Leads for a robot's wrist pass through the middle of an oil-filled gear room. This part keeps the two apart.

- It is fixed in the forearm's hub and turns with it, ±180° at up to 380 °/s.
- Hub bore: Ø30, 22 mm deep from the hub's front face, then a shoulder with a Ø26 hole. Oil must not creep out here.
- Rear seal: a rubber lip ring for a 25 mm shaft, 7 mm wide, 108 to 115 mm behind the hub's front face. It is pushed on from the rear.
- Around it, a reducer shaft and a gear with 29 mm bores turn at up to 3,200 rpm.
- The bundle of leads measures 18 mm.
- Number a year: 300.

An 18 mm bundle inside and 29 mm bores spinning outside leave little room for a wall. The tube has a 21 mm bore and a 25 mm stem: 2 mm of steel, with 2 mm of air to the turning parts.

It is turned from C45, which can be hardened where the lip rubs and ground to a running finish. The rear end starts at 23 mm and widens to 25 over 3 mm, so the seal slides on without a cut lip.

At the front a head of 30.03 mm is pressed into the hub as far as its shoulder. It is 21.5 mm long and ends 0.5 mm below the hub's face. A groove 2 mm wide and 1.2 mm deep takes an O-ring of 1.5 mm cord, which stops oil that passes the press fit. The whole tube is 115.5 mm long.

The model, in OpenSCAD:

```openscad
// Cable tube. z = 0 is the reducer's output face, 34 mm behind the hub's front face; z rises toward the front.

$fn = 96;

FOREARM_L = 655;  // elbow to the wrist centre
LEAD = 0.5;  // lead-in chamfer of bores and spigots
TIGHT = 0.03;  // how much larger the head is than the hub's bore, for the press fit

WAVE25_OUT_Z = 21;  // strain-wave unit: from the flange's input side to the output face
J4_SEAT_Y = 144;  // the roll reducer's seat
BULKHEAD = [84, 94];  // the wall behind the gears
TUBE_SEAL = [25, 40, 7];
ROOT_Y = 196 - FOREARM_L;
ROOT_SPIGOT = 3;

J4_OUT_Y = J4_SEAT_Y + WAVE25_OUT_Z;
HUB_FACE = ROOT_Y + ROOT_SPIGOT + FOREARM_L - J4_OUT_Y;
TUBE_HEAD = 30;  // the cable tube's head is pressed into the hub as far as a shoulder
TUBE_HEAD_Z = 12;
CABLE_TUBE_BORE = 21;
TUBE_TAPER = [23, 3];  // end diameter, length
TUBE_END = BULKHEAD[0] - 1 - J4_OUT_Y;
TUBE_FACE = HUB_FACE - LEAD;
TUBE_GROOVE = [27.6, TUBE_FACE - 6, TUBE_FACE - 4];  // diameter, from, to

// Profiles as [diameter, z], from the rear end to the front face
head_d = TUBE_HEAD + TIGHT;
outside = [
    [TUBE_TAPER[0], TUBE_END],
    [TUBE_SEAL[0], TUBE_END + TUBE_TAPER[1]],
    [TUBE_SEAL[0], TUBE_HEAD_Z],
    [head_d - 2 * LEAD, TUBE_HEAD_Z],
    [head_d, TUBE_HEAD_Z + LEAD],
    [head_d, TUBE_FACE - LEAD],
    [head_d - 2 * LEAD, TUBE_FACE]
];
inside = [
    [CABLE_TUBE_BORE + 2 * LEAD, TUBE_END],
    [CABLE_TUBE_BORE, TUBE_END + LEAD],
    [CABLE_TUBE_BORE, TUBE_FACE - LEAD],
    [CABLE_TUBE_BORE + 2 * LEAD, TUBE_FACE]
];

// The wall between two profiles
module wall(outside, inside) {
    back = [for (k = [len(inside) - 1 : -1 : 0]) inside[k]];
    polygon([for (p = concat(outside, back)) [p[0] / 2, p[1]]]);
}

module cable_tube() {
    rotate_extrude()
        difference() {
            wall(outside, inside);
            translate([TUBE_GROOVE[0] / 2, TUBE_GROOVE[1]])
                square([(TUBE_HEAD + 1 - TUBE_GROOVE[0]) / 2, TUBE_GROOVE[2] - TUBE_GROOVE[1]]);
        }
}

cable_tube();
```
